At the far end of a robot's beam, a sheet-metal cap hides the open tube. Its top, nose and underside are one bent strip; you are designing the plates that close its two sides. People see them from the aisle.

Datum: the outside of the strip where the top ends and the nose begins, x outward, z up. The strip's outside runs:
- along the top from x = -55 to 0
- round a radius of 36, turning through 105 degrees
- straight down and back, then round a radius of 18
- along the underside, at z = -154.5, to x = -118

The plates are welded to the strip's edges and lie flat beside the beam. They carry no load beyond a knock. Two a robot, 300 a year.

The strip fixes three sides of this plate, so the outline repeats its outside: the top, the 36 mm nose, the sloping front and the 18 mm chin. The plate then covers the strip's edge and the weld runs along one clean line.

Only the rear edge is free. The top begins 63 mm further out than the underside, so that edge slants. I hollow it with a radius of 330, about 11 mm deep at the middle. That is for looks; it has no other work to do.

It is a flat blank of 2 mm DC01, cut by laser. DC01 welds and paints well, and 2 mm stands a knock. There are no holes, because the weld holds it. Being flat and plain, the same blank serves both sides.

The model, in build123d:

```python
"""Cap cheek, drawn flat from the brief's datum: x is outward, y is the brief's z, and the thickness runs along z."""

import math
from build123d import *

BEAM_H = 150
CAP_T, CAP_GAP, CAP_TOP_X, CAP_FOOT_X, CAP_NOSE_X, CAP_NOSE_R, CAP_CHIN_R, CAP_TURN = 2, 0.5, 2533, 2470, 2588, 36, 18, 105


def outline(*corners):
    """A face through corners (x, y) or (x, y, radius)."""
    points = [c[:2] for c in corners]
    clockwise = sum(a[0] * b[1] - b[0] * a[1] for a, b in zip(points, points[1:] + points[:1])) < 0
    with BuildSketch() as face:
        Polygon(*(points[::-1] if clockwise else points), align=None)
        for x, y, radius in (c for c in corners if len(c) == 3):
            fillet(face.vertices().sort_by_distance((x, y, 0))[0], radius)
    return face.sketch


CAP_H = BEAM_H + CAP_GAP + 2 * CAP_T
CAP_FRONT = (CAP_H - CAP_NOSE_R * (1 - math.cos(math.radians(CAP_TURN))) - CAP_CHIN_R * (1 + math.cos(math.radians(CAP_TURN)))) / math.sin(math.radians(CAP_TURN))
CAP_CHIN_X = (CAP_NOSE_R - CAP_CHIN_R) * math.sin(math.radians(CAP_TURN)) + CAP_FRONT * math.cos(math.radians(CAP_TURN))  # from the nose's start

brow, chin = CAP_NOSE_R * math.tan(math.radians(CAP_TURN / 2)), CAP_CHIN_X + CAP_CHIN_R / math.tan(math.radians(CAP_TURN / 2))
start, foot = (CAP_TOP_X - CAP_NOSE_X, 0), (CAP_FOOT_X - CAP_NOSE_X, -CAP_H)
with BuildPart() as cheek:
    with BuildSketch():
        add(outline(start, (brow, 0, CAP_NOSE_R), (chin, -CAP_H, CAP_CHIN_R), foot))
        with BuildLine():  # the hollow rear edge
            RadiusArc(start, foot, 330)
            Line(foot, start)
        make_face(mode=Mode.SUBTRACT)
    extrude(amount=CAP_T)

result = cheek.part
```
